A wall is needed between a vacuum oven's insulated chamber and its control bay, where it also carries the 105 °C wiring. We build 300 a year. Measure x from its chamber side into the bay, y back from the front panels' outer face, z up from the cabinet floor.

Insulation lies flat against x 0. The front frame's back is at y 2.5, with holes at x -7.8, z 60.5, 240.5, 420.5. Floor holes: x 9, y 50, 270, 490. The floor's edge flanges rise to z 16. The hood drops over: skin at z 481.8, front flange down to z 465, rear flange from y 552.6.

As y/z, grommets for 20 mm holes: 465/360.5, 490/372.5. Terminal and fuse blocks: y 504 and 542 at z 78, 168, 248. M5 studs: earth 440/248; cable ties 410/21, 478/308, 452/83, 452/178, 400/95, 265/95, 130/95, 385/295, 238/295, 127/208.

One 1.2 mm sheet of galvanised DX51D, laser cut and braked, both divides the cabinet and serves as the wiring board. The zinc protects it without paint, so the earth lug's washer bears on bare metal.

Three edges have 18 mm flanges. The front one turns towards the chamber, because the frame's screws are on that side. The floor and rear ones turn into the bay, which leaves the other face flat for the insulation. The rear flange has no screws; it stiffens the edge beside the terminal blocks.

The front flange runs from z 17 to 464, 1 mm clear of the floor's flange below and of the hood's above. The sheet ends at z 480.8, 1 mm under the hood, and its rear flange stops 3 mm before the hood's. So the hood can drop on without catching.

Screws cut their own threads in 2.7 mm pilot holes. Eleven 5 mm holes take pressed studs, which need no access from the insulated side.

The part in build123d (millimetres):

```python
"""Partition. Its origin is the brief's, but y is negative towards the back. BLOCK_Z and the heights in TIE_POINTS are from the ground, DECK below z 0."""

from itertools import pairwise
from build123d import *

D = 555
H = 485
FOOT_H = 20
SKIN, SHEET, PANEL = 1.2, 2, 2.5  # covers; base; front and door
LIP = 18
EDGE = 9
PILOT = 2.7
SCREW_PITCH_Z = 180
MID, DECK = FOOT_H + H / 2, FOOT_H + SHEET
ROOM = 305
ROOM_DEPTH = 457
WALL = 5
BACK_T = 6
RIM_T = 11
CHANNEL_H = 30
STUB_H = 25
STUB_Z = 135
BATT = 50
WOOL = CHANNEL_H + BATT  # strips between the ribs, and batts over ribs and heaters
HALF = ROOM / 2 + WALL
CX, CZ = -57, DECK + WOOL + HALF  # the chamber's axis
BACK_Y = RIM_T - ROOM_DEPTH - BACK_T
PARTITION_X = CX + HALF + WOOL
SEAM_X = PARTITION_X + SKIN
GAUGE_Z = CZ + STUB_Z
SOCKET = 13
GROMMET_HOLE = 20
WIRE_Y, WIRE_Z, PIPE_Y = BACK_Y - 13, GAUGE_Z - 12, BACK_Y - STUB_H - SOCKET
MAINS_Y, BLOCK_Z, MAINS_SCREW = -523, (100, 190, 270), 19  # the cord's block, the fuses, the heaters' block
EARTH_Z, EARTH_D = 56, 5
PARTITION_EARTH = (-440, 270)
EYE_X = 13
LOOM_Z, CAPILLARY_Z = 130, 330
TIE_POINTS = {"cord": (-410, EARTH_Z, 90), "feed": (WIRE_Y, 330, 0), "foot": (WIRE_Y, 105, 180), "riser": (WIRE_Y, 200, 180),  # y, z and turn on the partition
              "rear": (-400, LOOM_Z, 90), "middle": (-265, LOOM_Z, 90), "front": (-130, LOOM_Z, 90),
              "upper rear": (-385, CAPILLARY_Z, 90), "upper front": (-238, CAPILLARY_Z, 90), "drop": (-140, 230, 180)}
SUB, SIDES = Mode.SUBTRACT, (-1, 1)
X = Vector(1, 0, 0)
Z = Vector(0, 0, 1)
STILE_SCREWS = [(SEAM_X - EDGE, j * SCREW_PITCH_Z) for j in (-1, 0, 1)]
FLOOR_SCREWS = [(PARTITION_X + EDGE, y) for y in (-50, -270, -490)]


def rod(d, z0, z1, mode=Mode.ADD):
    with Locations((0, 0, (z0 + z1) / 2)):
        Cylinder(d / 2, abs(z1 - z0), mode=mode)


def holes(plane, points, d, reach=5):
    with Locations(plane), Locations(*points):
        rod(d, -reach, reach, SUB)


def folded(plane, line, t, length, r=None):
    """Sheet folded square along a mid-line with inside radius r (one thickness as a rule), centred on the plane."""
    line = [Vector(at) for at in line]
    normals = [Z.cross(b - a).normalized() * t / 2 for a, b in pairwise(line)]
    shifts = [normals[0], *[a + b for a, b in pairwise(normals)], normals[-1]]
    right, left = ([at + s * shift for at, shift in zip(line, shifts)] for s in SIDES)
    with BuildPart() as p:
        with BuildSketch(plane) as section:
            Polygon(*right, *reversed(left), align=None)
            for i, (a, b) in enumerate(pairwise(normals), 1):
                inner, outer = (left, right) if a.cross(b).Z > 0 else (right, left)
                fillet(section.vertices().sort_by_distance(inner[i])[0], r or t)
                fillet(section.vertices().sort_by_distance(outer[i])[0], (r or t) + t)
        extrude(amount=length / 2, both=True)
    return p.part


def facing(way, x, y, z, x_dir=None):
    """A place whose z points this way; unless x_dir says otherwise, its y points up."""
    return Plane((x, y, z), x_dir or (X if way.Z else Z.cross(way)), way).location


def point(place, x=0, y=0, z=0):
    return (place * Pos(x, y, z)).position


PARTITION_STUD = facing(X, PARTITION_X, *PARTITION_EARTH)
ANCHORS = [facing(X, SEAM_X, y, z) * Rot(0, 0, a) * Pos(-EYE_X, 0) for y, z, a in TIE_POINTS.values()]

t, high, rear = SKIN, H - SHEET - SKIN - 1, 6 - D
with BuildPart() as p:
    add(folded(Plane.XY.offset(high / 2 + t), [(t / 2, -PANEL - 2 * t), (t / 2, rear), (LIP, rear)], t, high - 2 * t))
    add(folded(Plane.XY.offset(MID - DECK), [(t - LIP, -PANEL - t / 2), (t / 2, -PANEL - t / 2), (t / 2, -LIP)], t, H - 2 * LIP - 2))
    add(folded(Plane.XZ.offset(D / 2), [(t / 2, LIP), (t / 2, t / 2), (LIP, t / 2)], t, D - 2 * LIP))
    holes(Plane.XZ, [(x - PARTITION_X, z + MID - DECK) for x, z in STILE_SCREWS], PILOT)
    holes(Plane.XY, [(EDGE, y) for _, y in FLOOR_SCREWS], PILOT)
    holes(Plane.YZ, [(WIRE_Y, WIRE_Z - DECK), (PIPE_Y, GAUGE_Z - DECK)], GROMMET_HOLE)
    holes(Plane.YZ, [(MAINS_Y + s * MAINS_SCREW, z - DECK) for z in BLOCK_Z for s in SIDES], PILOT)
    holes(Plane.YZ, [(y, z - DECK) for _, y, z in map(point, [PARTITION_STUD, *ANCHORS])], EARTH_D)

result = p.part
```
